- Takes the torque from a wheel's reducer to the wheel's cap, without carrying any of the wheel's weight.
- Datum: the reducer's output face, 44 mm across, with six M5 threads on a 31.5 mm circle.
- The cap's inner face is 7.7 mm in front of it, with six holes of 8.2 mm on a 48 mm circle, 9 mm deep. The cap may be fitted at any angle.
- Pins available: steel dowels 8 × 16 mm, to reach at least 8 mm into the cap.
- A standing bore of 66 mm surrounds the piece.
- Torque: 45 N m steady, 80 N m peak, in both directions, at 215 rpm.
- 240 a year.

Only 7.7 mm lies between reducer and cap, so the piece is a flat disc of 6.35 mm plate, with the screw heads sunk. That leaves 1.35 mm to the cap. A pin flush with the back stands out 9.65 mm and reaches 8.3 mm into the cap's hole.

The pins are pressed into reamed 7.98 mm holes and slide in the cap. At peak torque each takes 80 / 0.024 / 6 = 556 N, which presses the disc's hole with 11 MPa on average. But the cap's push is centred 5.5 mm in front of the disc, 8.7 mm from the middle of its thickness, and tilts the pin: at the hole's edge the pressure rises to 11 + 6 × 556 × 8.7 / (8 × 6.35²) = 101 MPa. S355, which yields at 355, is plenty.

The screws stand 30° off the pins. In line with them, the 11.2 mm heads would cut into the pin holes, as the two circles are only 8.25 mm apart. Staggered, 3.4 mm of metal is left.

The 64 mm outside leaves 4 mm beyond the pins and 1 mm to the standing bore. The disc is laser cut, then sunk and reamed in a jig, and blackened.

The part in build123d (millimetres):

```python
"""Drive disc. On the reducer's flange. Its six pins slide in the hub's cap, so that only the spindle locates the wheel.
The reducer's output face is z = 0, and the cap lies towards -z."""

import math
from build123d import *

PLATE = 6.35
CLEAR = {3: 3.4, 4: 4.5, 5: 5.5, 6: 6.6, 8: 9, 10: 11, 12: 13.5}  # ISO 273 medium
SUNK = 2.24  # head of an ISO 10642 screw over its thread
DISC_D = 64
DOG_PCD = 48
DOG = (8, 16)
OUTPUT_PCD = 31.5
DOWN = (Align.CENTER, Align.CENTER, Align.MAX)


def polar(d, angles, z=0):
    return [Pos(d / 2 * math.cos(math.radians(a)), d / 2 * math.sin(math.radians(a)), z) for a in angles]


def spaced(count, first=0):
    return [first + k * 360 / count for k in range(count)]


def within(frames, spots):
    return [frame * spot for frame in frames for spot in spots]


with BuildPart() as disc:
    Cylinder(DISC_D / 2, PLATE, align=DOWN)
    with Locations(*within(polar(OUTPUT_PCD, spaced(6, 30), -PLATE), [Rot(180, 0, 0)])):
        CounterSinkHole(CLEAR[5] / 2, 5 * SUNK / 2, counter_sink_angle=90)
    with Locations(*polar(DOG_PCD, spaced(6))):
        Hole((DOG[0] - 0.02) / 2)

result = disc.part
```
